Background: a life-size robot has an inner mast of four upright steel tubes, joined by plates at foot and top. Something is needed halfway up to hold the tubes at their spacing and guide the cables.

Requirements:
- Tubes 20 x 20 x 2 mm, with 3 mm corners and 1,132 mm long. Measured from the mast's axis, their centres lie 55 mm to each side and 35 mm fore and aft.
- A flat tray lies against the tubes' rear faces, and speakers against their outer sides. Nothing may stand out past those faces.
- Two cable bundles climb 25 mm to each side of the axis, each through a rubber grommet made for a 28 mm hole.
- A visitor may lean on the robot with 50 N, 1.25 m above the floor.
- The mast never has to come apart again. 60 a year.

A flat plate between the tubes keeps all four at their spacing, so that none can bow away from the others. I cut it by laser from 4 mm S235, which welds to the tubes without preparation.

The plate adds little against a leaning visitor, since all four tubes then bend the same way and take it along. They bear that without its help: even as separate posts they share 50 N x 1.25 m = 62.5 N m. That is 15.6 N m each, or about 22 MPa with a section modulus of 0.73 cm³, where plain structural steel yields at 235 MPa.

It is 90 mm wide, exactly the distance between the tubes' inner faces, so it also sets their spacing during welding. Fore and aft it measures 82 mm against 90 over the tubes. Each end therefore stops 4 mm short of the outer faces, which keeps the weld out of the way of the tray, and the plate still overlaps each tube by 16 mm.

Two 28 mm holes at 25 mm from the middle keep the cable bundles apart. They leave 22 mm of plate between them and 6 mm to the plate's side edges. There are no bends or threads, so the part comes off the laser finished.

The part in CadQuery (millimetres):

```python
"""Mast tie. Fits between the four tubes and guides the two cable runs."""

import cadquery as cq

DECK_T = 4
MAST_TUBE = 20
MAST_POSTS = [(x, y) for x in (55, -55) for y in (-35, 35)]
MAST_DUCTS, DUCT_D = [(25, 0), (-25, 0)], 28  # power climbs on the left, signals on the right; every duct has a grommet

(x, y), half = MAST_POSTS[1], MAST_TUBE / 2
result = (
    cq.Workplane("XY")
    .rect(2 * (x - half), 2 * y + MAST_TUBE - 8)
    .pushPoints(MAST_DUCTS)
    .circle(DUCT_D / 2)
    .extrude(DECK_T)
)
```
